Two round pockets in the underside of a robot vacuum are kept for side brushes on a later version. On this one, each needs a plug that looks finished, doesn't rattle and can't be picked out from below by a child. We need 200,000 a year.

Datum: the pocket's flat roof, on its axis; depths count down toward the ground. The pocket is at least 32.4 mm across down to 3.5 mm, then flares to 43.6 mm at the underside, 9 mm down. Stay above the underside, so that nothing catches on the floor.

In the middle of the roof a D-shaped hole goes up 4 mm: 4.94 mm across at its mouth, with the flat 1.97 mm from the axis, narrowing by 0.6° a side. A 1.5 mm floor closes it, with a 2.4 mm hole through to the robot's inside, which is open during assembly.

It has to stay put from below, yet the robot's inside is open while it is fitted, so it is held from there: a 2.2 mm screw comes through the 2.4 mm hole into the stem.

The stem is 5 mm across where it enters the D-shaped hole, 0.06 mm over size. This light press holds the plug while the base is turned over, and the flat stops it turning with the screw. The 1.7 mm pilot stops 1.5 mm short of the visible face, which stays whole.

The face is a 30.6 mm disc with a skirt that stands on the pocket's roof. Hollowed to 1.5 mm walls, it cools evenly but for the stem's root. There a 1.7 mm wall stands on the 1.5 mm face and can leave a faint ring of sink, so the face needs a fine texture to hide it. It ends 3.8 mm below the roof, 5.2 mm inside the underside, and at least 0.9 mm clear of the pocket's wall. An ABS injection moulding suits 200,000 a year; its gate hides on the skirt's edge.

The model, in build123d:

```python
"""Seat blank, drawn stem up from its visible face at z = 0; the pocket's roof lies at z = 3.8.

BLANK_FACE, POCKET_TOP and BLANK_STEM_TOP are heights above the ground.
"""

from math import radians, tan
from build123d import *

THIN = 1.5  # walls
DRAFT = 1
CORE_DRAFT = 0.6  # the stem
SMALL_PILOT = 1.7
BLANK_D, BLANK_FACE = 30.6, 15.2
POCKET_TOP, BLANK_STEM_D, BLANK_STEM_TOP, BLANK_FLAT = 19, 5, 23, 0.5
LOW = (Align.CENTER, Align.CENTER, Align.MIN)


def prism(outline, start, end, mode=Mode.ADD, draft=DRAFT):
    """Extrudes an outline from one height to another, narrowing by its draft."""
    faces = [face if face.normal_at().Z > 0 else -face for face in outline.faces()]
    solids = [extrude(face, abs(end - start), taper=draft, mode=Mode.PRIVATE).solid() for face in faces]
    add([Pos(0, 0, start) * (solid if end > start else solid.mirror(Plane.XY)) for solid in solids], mode=mode)


def pegs(points, d, start, end, mode=Mode.ADD, draft=CORE_DRAFT):
    """Round bosses or holes, d across at the start and narrowing toward the end."""
    radii = d / 2, d / 2 - abs(end - start) * tan(radians(draft))
    with Locations(*[(x, y, min(start, end)) for x, y in points]):
        if draft:
            Cone(*(radii if end > start else radii[::-1]), abs(end - start), align=LOW, mode=mode)
        else:
            Cylinder(d / 2, abs(end - start), align=LOW, mode=mode)


def holes(points, d, start, end):
    pegs(points, d, start, end, Mode.SUBTRACT, 0)


def stem_outline(d, *points):
    """A seat blank's stem, with the flat that keeps it from turning with its screw."""
    with BuildSketch() as sketch:
        with Locations(*(points or [(0, 0)])):
            Circle(d / 2)
            with Locations((0, d / 2 - BLANK_FLAT)):
                Rectangle(d, d, align=(Align.CENTER, Align.MIN), mode=Mode.SUBTRACT)
    return sketch.sketch


high, stem = POCKET_TOP - BLANK_FACE, BLANK_STEM_TOP - BLANK_FACE
with BuildPart() as blank:
    pegs([(0, 0)], BLANK_D, high, 0, draft=DRAFT)
    fillet(blank.faces().sort_by(Axis.Z)[0].edges(), 0.6)
    holes([(0, 0)], BLANK_D - 2 * THIN, THIN, high)
    prism(stem_outline(BLANK_STEM_D + 2 * (high - THIN) * tan(radians(CORE_DRAFT))), THIN, stem, draft=CORE_DRAFT)
    chamfer(blank.faces().sort_by(Axis.Z)[-1].edges(), 0.3)
    holes([(0, 0)], SMALL_PILOT, stem, THIN)

result = blank.part
```
